Inside each tail boom runs one member that carries the tail's loads to the wing. The boom's shells are only covers.

Datum: the boom's front joint, on its axis, x aft. Two 6 mm bolts cross at x -226, z 4.5 and x -101, z -4.3, each in a 13.9 mm bush that passes right through. The tail has a box, 46.6 × 76.6 mm outside, that slides in from behind as far as x 1299 and is held by M3 screws from both sides. The shells are 50.2 mm wide inside, and 140 mm high at x 0 down to 112 at x 1278. They and the boom's root are fixed by ten M3 screws a side, with no access behind. A loom runs the boom's whole length.

The tail pushes with 380 N up or 200 N sideways at x 1440. We build 80 a year.

The tail's box has to slide inside and a loom has to pass, so a hollow box is the natural section. Drawn 6061-T6, 50 × 80 × 1.5 mm, leaves 0.2 mm a side round the tail's box and just fits between the shells. It is sawn to 1,698.5 mm, drilled and anodised.

Bending peaks at the rear bolt. 380 N × 1.54 m is 585 N m, over 8,400 mm³: 70 MPa. Sideways, the first of the large holes is the weakest place: 188 N m over 3,300 mm³ gives 57 MPa. Both are far below the yield of 240.

The bolts' bushes pass through 14 mm holes near mid-height, where upward bending is least. Further aft the moment falls, so from x 500 to 1220 ten 46 mm holes through both sides save weight.

The M3 screws end in rivet nuts, since nobody can reach inside. Their holes are countersunk, so that the heads lie flush under the shells. Plain 3.2 mm holes at the rear let the tail's screws through.

The part in CadQuery (millimetres):

```python
"""Boom spar."""

import cadquery as cq

SEAM = 1.0
WING = cq.Location((1725, 0, 840), (0, 1, 0), 2.5)
ROOT_CHORD = 750
CAMBER = 13
BOOM_BOLT_XS = (525, 650)
BOOM_BOLT_HOLE = 6.02
BOOM_Y = 812
BOOM_LENGTH = 1278
BOOM = cq.Location((2476, BOOM_Y, 820), (0, 1, 0), 0.6)
STUB_HALF = 26.3
STUB_PLAY = 0.4
BOOM_GAP = 2 * (STUB_HALF + STUB_PLAY)
BOX_WIDE, BOX_HIGH, BOX_WALL, BOX_START, BOX_END = 50, 80, 1.5, -250, 169.5
BOX_HOLE_XS, BOX_HOLE, BOOM_BUSH = range(500, 1221, 80), 46, (13.9, BOOM_BOLT_HOLE, BOOM_GAP - 0.2)  # lightening holes only where the moment is small
RIVET_NUT, RIVET_NUT_HEAD = (5, 9), 6  # their heads lie flush in countersinks
BOOM_SCREWS = [(14, 14), (44, 14), (66, 33), (78, -6), (98, 12), (44, -33), (98, -33)]
STUB_SCREWS = [(-16, 33), (-66, 33), (-116, 33)]
FOOT_SCREW_XS = (34, 164)
FOOT_SCREW_ZS = (-27, 27)


def corners(xs, ys):
    return [(x, y) for x in xs for y in ys]


def camber(f):
    return CAMBER * (1 - ((f - 0.4) / (0.4 if f < 0.4 else 0.6)) ** 2)


def box_tube(size, wall, start, length):
    """A box section with its corners rounded as drawn tube has them."""
    section = cq.Workplane("YZ", origin=(start, 0, 0))
    outside = section.rect(*size).extrude(length).edges("|X").fillet(2 * wall)
    inside = section.rect(size[0] - 2 * wall, size[1] - 2 * wall).extrude(length).edges("|X").fillet(wall)
    return outside.cut(inside)


def boom_bolts():
    return [(x, camber(x / ROOT_CHORD)) for x in BOOM_BOLT_XS]


def boom_bolt_places():
    """On the boom's middle plane, as (x, z)."""
    places = [(BOOM.inverse * WING * cq.Location((x, BOOM_Y, z))).toTuple()[0] for x, z in boom_bolts()]
    return [(x, z) for x, _, z in places]


def foot_screws():
    """The front pair, then the rear pair."""
    return corners(FOOT_SCREW_XS, FOOT_SCREW_ZS)


right = cq.Workplane("XZ", origin=(0, -BOX_WIDE / 2, 0))
left = cq.Workplane("ZX", origin=(0, BOX_WIDE / 2, 0))
screws = STUB_SCREWS + BOOM_SCREWS
feet = [(x + BOOM_LENGTH + SEAM, z) for x, z in foot_screws()]

spar = box_tube((BOX_WIDE, BOX_HIGH), BOX_WALL, BOX_START, BOOM_LENGTH + SEAM + BOX_END - BOX_START)

# rivet nuts in both sides
spar = (
    spar.copyWorkplane(right)
    .pushPoints(screws)
    .cskHole(RIVET_NUT[0], RIVET_NUT_HEAD, 90, depth=6)
    .copyWorkplane(left)
    .pushPoints([(z, x) for x, z in screws])
    .cskHole(RIVET_NUT[0], RIVET_NUT_HEAD, 90, depth=6)
)

# holes straight through both sides
spar = (
    spar.copyWorkplane(right)
    .pushPoints(feet)
    .hole(3.2)
    .copyWorkplane(right)
    .pushPoints(boom_bolt_places())
    .hole(BOOM_BUSH[0] + 0.1)
    .copyWorkplane(right)
    .pushPoints([(x, 0) for x in BOX_HOLE_XS])
    .hole(BOX_HOLE)
)

result = spar
```
